This is the runner under one side of a 48 kg spraying drone. Two leg fittings slide onto it, centred 72 mm ahead of and behind its middle. Each is 64 mm long, with a 20.25 mm round bore right through and a 4.2 mm cross hole at its centre for an M4 bolt, square to both leg and runner. Foam sleeves 98 mm long then go on from each end, and a push-in plug closes the end.

Ground contact must reach at least 200 mm either side of the middle, so that the craft doesn't pitch over. Nothing limits the length beyond that.

On rough ground, one runner can land first and take 480 N upward at each of its ends. It is dragged through stubble, mud and fertiliser. We need 120 a year, cheaply replaced.

The fittings' bore sets the outside at 20 mm, so the wall is what I choose. The runner's end is 238 mm from the middle, so 480 N acts 166 mm beyond a fitting's centre and puts up to 80 N m into the tube between the fittings. A 2 mm wall has a section modulus of 464 mm³, so the tube sees 172 MPa at most, against about 240 MPa yield for 6061-T6.

The length is 476 mm. This puts 98 mm of foam at each end, 36 mm clear of the fittings, and reaches past the 200 mm asked for.

The piece is only sawn and cross-drilled, and left bare, so a bent one is cheap to replace. The 4.2 mm holes are 166 mm from each end. They sit inside the fittings, near the sides of the tube, where an upward load bends it least.

The model, in CadQuery:

```python
"""Skid, lying along z from one end: its middle is at z = 238, and the bolts cross it along x."""

import cadquery as cq

SKID_D, SKID_WALL, SKID_L = 20, 2, 476
LEG_Y = 72
BOLT_HOLE = 4.2

SKID_HOLES = [(0, SKID_L / 2 + y) for y in (-LEG_Y, LEG_Y)]

bolts = (
    cq.Workplane("YZ")
    .pushPoints(SKID_HOLES)
    .circle(BOLT_HOLE / 2)
    .extrude(SKID_D, both=True)
)

skid = (
    cq.Workplane("XY")
    .circle(SKID_D / 2)
    .circle(SKID_D / 2 - SKID_WALL)
    .extrude(SKID_L)
    .cut(bolts)
)

result = skid
```
